In a robot the size of an insect, two leaf springs shake sideways at about 180 Hz. This plate stands across the body and holds both springs at the root. 30 are needed a year.

Sizes are from the plate's centre, y sideways and z up.
- Springs: 0.1 mm thick, upright, at y = ±4.3. A length 2.1 mm high passes through the plate; a shoulder 2.7 mm high in front of it must stop on the plate's face.
- Load: up to 0.4 N sideways from each spring, in the plate's plane. A second plate, 2.5 mm further back, takes the other half of the couple that holds the spring.
- Decks: 0.15 mm sheets with inner faces at z = ±2.45. Each has two slots, 1.02 x 0.32 mm, long side along y, centred at y = ±3.9.
- Side plates: inner faces at y = ±5.1.
- Four 0.1 mm wires pass at z = 1.0, within y = ±2.1.
- The shop cuts to ±0.1 mm. Every milligram counts. Dry indoor use.

With a second plate to share the couple, the load lies mainly in the plate's own plane, so thin sheet will do: 0.15 mm 7075 aluminium, laser-cut and anodised. The plate fills the space between decks and side plates, 10.2 x 4.9 mm. Four 0.7 mm tabs enter the decks' slots, and their pointed ends find the way in.

The spring slots are 0.25 mm wide, which leaves 0.15 mm for the laser's scatter and a glue line. They are 2.35 mm long, so the 2.1 mm length passes and the 2.7 mm shoulder stops.

A 6.8 x 3.4 mm window lets the wires through and takes about 9 mg off. It leaves a 0.78 mm web beside each slot. As a simple beam over 3.4 mm, that web sees 0.4 × 3.4/4 = 0.34 N mm, on a section modulus of 0.015 mm³. That is 23 MPa, which is little for this alloy.

The model, in build123d:

```python
"""Root plate, drawn flat: X here is the brief's y, Y is its z, and the sheet's thickness runs forward from Z = 0."""

from build123d import *

SHEET = 0.15
COAT = 0.02  # what anodising takes out of a joint, on tab and slot together
PLAY = 0.15  # for the laser's 0.1, a sheet that is 8% thick and a glue line; a square jig holds the plates while the glue sets
SLOT = SHEET + COAT + PLAY
TAB_PROUD, TAB_POINT, TAB_TIP = 0.05, 0.35, 0.2  # the lead-in of a pointed tab
TAB_TAPER = 0.1  # and of a flush one, on each edge
CROSS_TAB, CROSS_TAB_Y = 0.7, 3.9
HALF_WIDTH, HALF_HEIGHT = 5.1, 2.45  # inside the plates
CROSS_WINDOW = (6.8, 3.4, 1.65)  # width, height, corner radius
BEAM = 0.1
BEAM_Y = 4.3
BEAM_SLOT = BEAM + PLAY
ROOT_SEAT = 2.1
RIGHT, LEFT = SIDES = (-1, 1)
BOTH = (-1, 1)


class Tab(BaseSketchObject):
    """A tab along +Y that passes through one sheet and ends in a point, or tapers and ends flush."""

    def __init__(self, width, rotation=0, pointed=True):
        tip = [(width / 2, SHEET + TAB_PROUD), (TAB_TIP / 2, SHEET + TAB_PROUD + TAB_POINT)]
        half = [(width / 2, 0), *(tip if pointed else [(width / 2 - TAB_TAPER, SHEET)])]
        outline = Wire.make_polygon(half + [(-x, y) for x, y in reversed(half)])
        super().__init__(Face(outline), rotation)


class Slot(SlotOverall):
    """The slot for a tab of that width; its round ends clear the tab's root."""

    def __init__(self, width, rotation=0, opening=SLOT):
        super().__init__(width + opening, opening, rotation=rotation, mode=Mode.SUBTRACT)


def cross_tabs(y, pointed=True):
    """Two tabs into each deck, at y to either side of the middle; on this plate all four are pointed."""
    for way in BOTH:
        with Locations([(side * y, way * HALF_HEIGHT) for side in SIDES]):
            Tab(CROSS_TAB, rotation=90 - 90 * way, pointed=pointed)


beam_height = ROOT_SEAT

with BuildPart() as plate:
    with BuildSketch():
        Rectangle(2 * HALF_WIDTH, 2 * HALF_HEIGHT)
        cross_tabs(CROSS_TAB_Y)
        RectangleRounded(*CROSS_WINDOW, mode=Mode.SUBTRACT)
        with GridLocations(2 * BEAM_Y, 0, 2, 1):
            Slot(beam_height, rotation=90, opening=BEAM_SLOT)
    extrude(amount=SHEET)

result = plate.part
```
